Needed: the front roof of a server supply's body, which also holds the intake end of its fan. 20,000 a year. Datum: body front x = 0 (rearward negative), latch side y = 0, underside z = 0; roof outside z 40.

- Fan, 80 g, 40 x 40 x 48: x −76.7 to −28.7, y 3.8 to 43.8, z 0 to 40, its long edges rounded to radius 4. Upper intake holes for 4 mm screws: y 7.8 and 39.8, z 36.
- A body lip closes the roof's latch-side edge along the fan.
- Rear cover starts at x −88.6, underside z 39.24; its M3 screw comes down at x −93.2, y 23.8.
- Far wall: outer face y 49.74, threads x −83.6 and −17, z 34.6.
- Latch wall: inner face y 0.76; an M3 screw enters at x −83.6, z 35.2.
- Threads below the roof at z 39.24: front panel x −5.5, y 10 and 40.5; fan bracket x −24, y 12.1 and 35.5.
- The front panel wraps the far corner to x −10.2.

The fan is as high as the body, so no roof can pass over it. The cover is a frame round a window, 50.2 mm long and open toward the latch wall, where the body's lip closes it.

It is stamped from 0.76 mm DC01 steel and nickel-plated. The fan's rear holder costs no extra piece: a flap from the window is folded down at the intake end and cut away round the 37.4 mm bore. Two ears remain, with 4.2 mm holes for the upper fan screws.

At the rear a tongue, 20.5 mm wide, steps down by one thickness and reaches 8.3 mm under the next cover, so both roofs stay level. A tab folds down inside the latch wall, and a skirt laps the far wall to z 30.5.

Tongue and tab carry drawn collars, as plain sheet would give M3 only one and a half turns. The other six screws pass through countersunk holes.

CAD program (FreeCAD, mm):

```python
"""Fan cover."""

from math import cos, radians, tan

import FreeCAD as App
import Part
from FreeCAD import Vector

W = 50.5
H = 40
T, R = 0.76, 0.6  # 22 gauge sheet, inside bend radius
M = T / 2  # middle of the sheet
UNDER = H - T  # underside of the covers
RELIEF, RELIEF_IN = 1, 1.8  # bend reliefs: width, and depth from the flange's outer face
JOGGLE = T / tan(radians(30))  # run of a step of one thickness
SEAM_X, SEAM = -88.5, 0.2  # between the two covers
LIP_W, LIP_END_W = 5, 3.4  # of the base, beside the fan
SKIRT_Z = 30.5
SKIRT_END = -10.4
TAB_L = 9  # screw tabs
TONGUE_W, TONGUE_L = 20.5, 8.5  # of the fan cover, under the main cover
CORNER_R = 1.2
FAN = 40
FAN_L = 48
FAN_PITCH = 32
FAN_BORE = 37.4
FAN_X, FAN_Y = -28.7, 23.8  # outlet face and axis
FAN_BACK = FAN_X - FAN_L
FAN_CLEAR = 4.2
FAN_HOLES = [(FAN_Y + a * FAN_PITCH / 2, H / 2 + b * FAN_PITCH / 2) for b in (1, -1) for a in (-1, 1)]
WINDOW_GAP, WINDOW_END, WINDOW_RAMP = 0.4, 7, 2
THREAD = 3
CLEAR = 3.4
SINK_D = 5.3
SINK_CONE = 120
COLLAR = 0.9
PANEL_SCREW_X, FAR_SCREW_Z = -5.5, 34.6
BRACKET_SCREW_X, BRACKET_SCREW_Y = -24, 11.7

COVER_ON_TONGUE = (-93.2, FAN_Y)
BASE_ON_FAN_COVER = (-83.6, 35.2)
FAN_COVER_ON_WALL = [(FAR_SCREW_Z, x) for x in (-83.6, -17)]
FAN_COVER_ON_BRACKET = [(BRACKET_SCREW_X, FAN_Y + s * BRACKET_SCREW_Y) for s in (-1, 1)]
FAN_COVER_ON_PANEL = [(PANEL_SCREW_X, W / 2 + s * 15.25) for s in (-1, 1)]

X, Y, Z = Vector(1, 0, 0), Vector(0, 1, 0), Vector(0, 0, 1)


def about(middle, width):
    return middle - width / 2, middle + width / 2


def bent(plane, middle_line, span):
    """Bent sheet: its middle line in a plane, over a span of the third axis."""
    along, across = (X, Y) if plane == "XZ" else (Y, X)
    line = [along * a + Z * z + across * span[0] for a, z in middle_line]
    stations = []  # start, middle and end of each bend, with their directions
    for before, corner, after in zip(line, line[1:], line[2:]):
        into, out = (corner - before).normalize(), (after - corner).normalize()
        half = into.getAngle(out) / 2
        setback = (R + M) * tan(half)
        inset = (R + M) * (1 / cos(half) - 1)
        stations += [
            (corner - into * setback, into),
            (corner + (out - into).normalize() * inset, (into + out).normalize()),
            (corner + out * setback, out),
        ]
    stations = [(line[0], stations[0][1]), *stations, (line[-1], stations[-1][1])]

    left = [p + across.cross(d) * M for p, d in stations]
    right = [p - across.cross(d) * M for p, d in stations][::-1]
    edges = []
    for side, other in ((left, right), (right, left)):
        edges.append(Part.LineSegment(side[0], side[1]).toShape())
        for i in range(1, len(side) - 1, 3):
            edges.append(Part.Arc(side[i], side[i + 1], side[i + 2]).toShape())
            edges.append(Part.LineSegment(side[i + 2], side[i + 3]).toShape())
        edges.append(Part.LineSegment(side[-1], other[0]).toShape())
    return Part.Face(Part.Wire(edges)).extrude(across * (span[1] - span[0]))


def flat(outline):
    """Flat sheet at the top of the cover."""
    points = [Vector(x, y, UNDER) for x, y in outline]
    return Part.Face(Part.makePolygon(points + points[:1])).extrude(Z * T)


def countersinks(body, points, inward):
    sink_depth = SINK_D / 2 / tan(radians(SINK_CONE / 2))
    for p in points:
        body = body.cut(Part.makeCylinder(CLEAR / 2, T + 0.1, p, inward))
        body = body.cut(Part.makeCone(SINK_D / 2, 0, sink_depth, p, inward))
    return body


def collar(body, point, inward):
    """Drawn and tapped collar in the sheet that lies under a screw head."""
    outside = Part.makeCylinder((THREAD + T) / 2, T + COLLAR, point, inward)
    bore = Part.makeCylinder(THREAD / 2, T + COLLAR, point, inward)
    return body.fuse(outside).cut(bore)


rear, x0, x1 = SEAM_X + SEAM / 2, FAN_BACK - RELIEF_IN, FAN_X + WINDOW_GAP
wide = FAN_Y + FAN / 2 + WINDOW_GAP
narrow = wide - LIP_W + LIP_END_W

skirt = bent("YZ", [(W / 2, H - M), (W - M, H - M), (W - M, SKIRT_Z)], (rear, SKIRT_END))
top = flat([
    (rear, T + RELIEF_IN), (x0, T + RELIEF_IN), (x1, 0), (0, 0), (0, W), (SKIRT_END + RELIEF, W),
    (SKIRT_END + RELIEF, W - RELIEF_IN), (rear, W - RELIEF_IN),
])
corners = [e for e in top.Edges if e.BoundBox.XMin > -0.01 and e.BoundBox.ZLength > T / 2]
top = top.makeFillet(CORNER_R, corners)
# fan window
window = flat([
    (x0, 0), (x1, 0), (x1, wide), (FAN_X - WINDOW_END, wide), (FAN_X - WINDOW_END - WINDOW_RAMP, narrow),
    (FAN_BACK + WINDOW_END + WINDOW_RAMP, narrow), (FAN_BACK + WINDOW_END, wide), (x0, wide),
])
cover = skirt.fuse(top).cut(window)

# two ears are left, for the fan's upper screws
ear_z = FAN_HOLES[0][1] - 3.4
ears = bent(
    "XZ",
    [(x0 - 1, H - M), (FAN_BACK - M, H - M), (FAN_BACK - M, ear_z)],
    about(FAN_Y, 2 * (wide - RELIEF - FAN_Y)),
)
fan_bore = Part.makeCylinder(FAN_BORE / 2, T, Vector(FAN_BACK - T, FAN_Y, H / 2), X).common(
    Part.makeBox(T, FAN, H - 6, Vector(FAN_BACK - T, FAN_Y - FAN / 2, 3))
)
cover = cover.fuse(ears).cut(fan_bore)
for y, z in FAN_HOLES[:2]:
    cover = cover.cut(Part.makeCylinder(FAN_CLEAR / 2, T, Vector(FAN_BACK - T, y, z), X))

cover = cover.fuse(bent("YZ", [(TAB_L, H - M), (T + M, H - M), (T + M, H - TAB_L)], (rear, x0)))

step = rear + 0.2 + JOGGLE
notch_w = TONGUE_W + 2 * RELIEF
notch = Part.makeBox(step + 0.7 - rear, notch_w, T, Vector(rear, FAN_Y - notch_w / 2, UNDER))
tongue = bent(
    "XZ",
    [(step + 2, H - M), (step, H - M), (step - JOGGLE, UNDER - M), (rear - TONGUE_L, UNDER - M)],
    about(FAN_Y, TONGUE_W),
)
cover = cover.cut(notch).fuse(tongue).removeSplitter()

cover = countersinks(cover, [Vector(x, W, z) for z, x in FAN_COVER_ON_WALL], -Y)
cover = countersinks(cover, [Vector(x, y, H) for x, y in FAN_COVER_ON_BRACKET + FAN_COVER_ON_PANEL], -Z)
cover = collar(cover, Vector(*COVER_ON_TONGUE, UNDER), -Z)
cover = collar(cover, Vector(BASE_ON_FAN_COVER[0], T, BASE_ON_FAN_COVER[1]), Y)

result = cover.removeSplitter()
Part.show(result)
```
